Under a mower's cutter motor, a 2.5 mm polypropylene guard presses a rubber lip against the motor housing to keep water out. The guard does this with a bead at 30.5 mm radius, but its three M4 screws stand at only 19 mm radius, 120 degrees apart. We need something beneath the guard that keeps the bead pressed evenly for years.

Measure from the guard's flat underside, on the motor axis. A 14 mm hub spigot turns at 2,500 rpm through the centre, and the hub's 38 mm flange turns 6 mm below. The screw heads are 2.2 mm high and come under your part. The guard stays flat out to 58 mm radius. Wet grass sits here all summer. Yearly need: 20,000.

Polypropylene creeps, and the bead lies 11.5 mm outside the screws, so the guard alone would slowly bow away and let the lip go slack. A flat steel ring is over a hundred times stiffer at the same thickness and spreads the load of the screw heads as well. Stainless 304 stands the wet grass.

The outside is 66 mm across, which backs the bead with 2.5 mm to spare. The 21 mm bore leaves 3.5 mm round the turning spigot. Thickness is limited by the hub: 2.5 mm of ring and 2.2 mm of screw head leave 1.3 mm of running clearance. Three 4.5 mm holes take the screws.

With no bends or threads, it is pierced and blanked from strip, then tumbled to take off the burr that would otherwise cut into the plastic.

CAD program (CadQuery, mm):

```python
"""Clamp ring. Backs the guard's bead all round, so that the rubber lip stays squeezed, and spreads the screws' load on the plastic.

z = 0 is the ring's underside, where the screw heads bear; its top, at z = 2.5, lies against the guard's underside.
"""

import cadquery as cq

M4_CLEAR = 4.5
CUTTER_CIRCLE = 38
GUARD_BORE = 21
CLAMP_D = 66
CLAMP_T = 2.5

ring = (
    cq.Workplane("XY")
    .circle(CLAMP_D / 2)
    .circle(GUARD_BORE / 2)
    .polarArray(CUTTER_CIRCLE / 2, 60, 360, 3)
    .circle(M4_CLEAR / 2)
    .extrude(CLAMP_T)
)

result = ring
```
